Needed: 400 thumb screws a year that lock the folding arms of a drone, worked by bare fingers in a field.

Depths count inward from the outer face of a fixed wall.
- 0 to 2.2 mm: the wall, tapped M4 x 0.7.
- 2.2 to 7.6 mm: a clear slot in the arm's tongue, 4.6 mm wide, open toward the wall, from which the tongue swings away.
- 7.6 to 13 mm: the tongue, tapped M4 x 0.7.

Tightened, the screw must pull the tongue against the wall with 250 N. Loosened, it must let the tongue swing away, yet never drop out of the wall. A coil spring, 6.4 mm inside and 7.6 outside, sits outside the wall and pushes the loose screw outward so that the pilot sees it. It needs 4.5 mm of length when the screw is tight. Wet grass and frequent use.

The screw has to pass one thread, turn freely in it and grip the next. So only its last 5 mm carry M4 thread, and behind that the shank is necked to 3.1 mm. It is first screwed right through the wall; after that the thread cannot be pulled back out.

Tight, the thread lies from 8 to 13 mm deep, all in the tongue. Eight turns bring it out by 5.6 mm, to between 2.4 and 7.4 mm. There it lies in the slot, 0.2 mm clear at both ends, and the tongue can swing.

A 6 mm shoulder bears on the wall and guides the spring. It is 4.5 mm long, so the head never crushes the coil. The head is 10 mm across and 3 thick: 250 N needs about 0.2 N m, or 20 N each from finger and thumb. The neck then carries 250 / 7.5 = 33 MPa.

I turn it from stainless 303, which cuts cleanly and stands wet grass, knurl the head on the bar and passivate it.

The model, in build123d:

```python
"""Lock screw. z = 0 is the shoulder's face on the outside of the fixed wall; depths into the wall run toward -z."""

from build123d import *

ROOT_W = 13
LOCK_HEAD = (10, 3)
LOCK_M = 4
LOCK_THREAD = 5
LOCK_SHANK_D = 3.1
LOCK_SHOULDER_D = 6
LOCK_FITTED = 4.5


def turned(profile):
    """A solid of revolution about z from points (r, z)."""
    with BuildPart() as part:
        with BuildSketch(Plane.XZ):
            Polygon(*profile, align=None)
        revolve(axis=Axis.Z)
    return part.part


head, top, shoulder, shank, r = LOCK_HEAD[0] / 2, LOCK_FITTED + LOCK_HEAD[1], LOCK_SHOULDER_D / 2, LOCK_SHANK_D / 2, LOCK_M / 2

result = turned([(0, -ROOT_W), (r - 0.5, -ROOT_W), (r, 0.5 - ROOT_W), (r, LOCK_THREAD - ROOT_W), (shank, LOCK_THREAD - ROOT_W), (shank, 0), (shoulder, 0),
               (shoulder, LOCK_FITTED), (head - 0.3, LOCK_FITTED), (head, LOCK_FITTED + 0.3), (head, top - 0.3), (head - 0.3, top), (0, top)])
```
